Four M12 bolts hold the iron base of a 150 kg welding robot to a steel floor plate. Each foot has an 18 mm hole, so that the base can shift 3 mm any way to meet the threads. This part goes between bolt head and foot.

- Bolt: M12 × 45, head 18 mm across. The foot is 25 mm thick, and at least 12 mm of thread must engage.
- From the hole's centre, the foot's flat top ends 19 mm outward; the nearest rib stands 32 mm away. Some overhang outward is allowed.
- Clamping force 20 kN. By friction, each foot must hold 1 kN sideways when the waist motor peaks.
- Dry, dusty workshop; 3,200 a year.

The 18 mm head would sink into the 18 mm hole, so the washer has to bridge it. At 5 mm thick, 20 kN shears it at the hole's edge with 20,000 / (π × 18 × 5) = 71 MPa, which C45 carries easily. That leaves 15 mm of thread in the floor plate.

The bore of 13 gives the bolt 0.5 mm a side. With the base shifted fully, the washer sits 3.5 mm off the hole's centre. Its 48 mm outside then still covers the hole by at least 11.5 mm all round, and stays 4.5 mm clear of the rib. Outward it overhangs the flat by about 5 mm when centred.

It is turned from 50 mm bar, because 3,200 a year would not repay a stamping die. Blackening is enough indoors. All edges have the same 0.5 mm chamfer, so it fits either way up.

The part in CadQuery (millimetres):

```python
"""Anchor washer."""

import cadquery as cq

LEAD = 0.5  # lead-in chamfer
WASHER_D = 48
WASHER_T = 5

result = (
    cq.Workplane("XY")
    .circle(WASHER_D / 2)
    .circle(13 / 2)
    .extrude(WASHER_T)
    .edges("%CIRCLE")
    .chamfer(LEAD)
)
```
